Needed: the closing screw for a toy robot's cross post, 20,000 a year.

The post is a 5 mm steel barrel. Its end stands about level with the outer face of an acrylic side plate, in a 5.2 mm hole. Measured inward from that end, it is bored 4.1 mm wide for 1.5 mm, then threaded M4 x 0.7 down to 9.5 mm. Your screw has to stop on the barrel's end and keep the plate from coming off; the pull is only about 10 N.

A tyre of 17.6 mm radius turns on an axle 20.3 mm from the screw's axis, its near face 6.7 mm outside the plate. The screwdriver has to pass it. Children undo this screw at every change of cells, with whatever household driver they find.

Two diameters and a slot in a plain steel screw point to cold heading in two blows, with the thread rolled. C10C suits both, and nickel keeps it bright in children's hands.

The head is 9.5 mm across, so it covers the 5.2 mm hole by 2.1 mm all round and holds the plate while seated on the barrel. It is 1.7 mm high, with its rim rounded at 0.8 mm.

Under the head the screw is 8 mm long, 1.5 mm short of the thread's end, so the head seats before the tip can jam. About 6 mm of thread engages, nearly nine turns, far more than 10 N needs. A 0.3 mm chamfer starts it.

A straight slot, 1 mm wide and 0.8 mm deep, takes an ordinary flat blade. The tyre leaves room for a shaft up to 5 mm thick, but it overlaps the head's edge, so the last turns push the side plate out by about 1 mm.

CAD program (CadQuery, mm):

```python
"""Post screw."""

import cadquery as cq

POST_HEAD_D = 9.5
POST_HEAD_H = 1.7
POST_HEAD_R = 0.8
POST_CHAMFER = 0.3
POST_THREAD = 4
POST_SCREW_L, POST_SLOT_W, POST_SLOT_DEPTH = 8, 1, 0.8

head = (
    cq.Workplane("XY")
    .circle(POST_HEAD_D / 2)
    .extrude(POST_HEAD_H)
    .faces(">Z")
    .edges()
    .fillet(POST_HEAD_R)
)
thread = (
    cq.Workplane("XY")
    .circle(POST_THREAD / 2)
    .extrude(-POST_SCREW_L)
    .faces("<Z")
    .edges()
    .chamfer(POST_CHAMFER)
)
slot = (
    cq.Workplane("XY", origin=(0, 0, POST_HEAD_H))
    .rect(POST_HEAD_D, POST_SLOT_W)
    .extrude(-POST_SLOT_DEPTH)
)
screw = head.union(thread).cut(slot)

result = screw
```
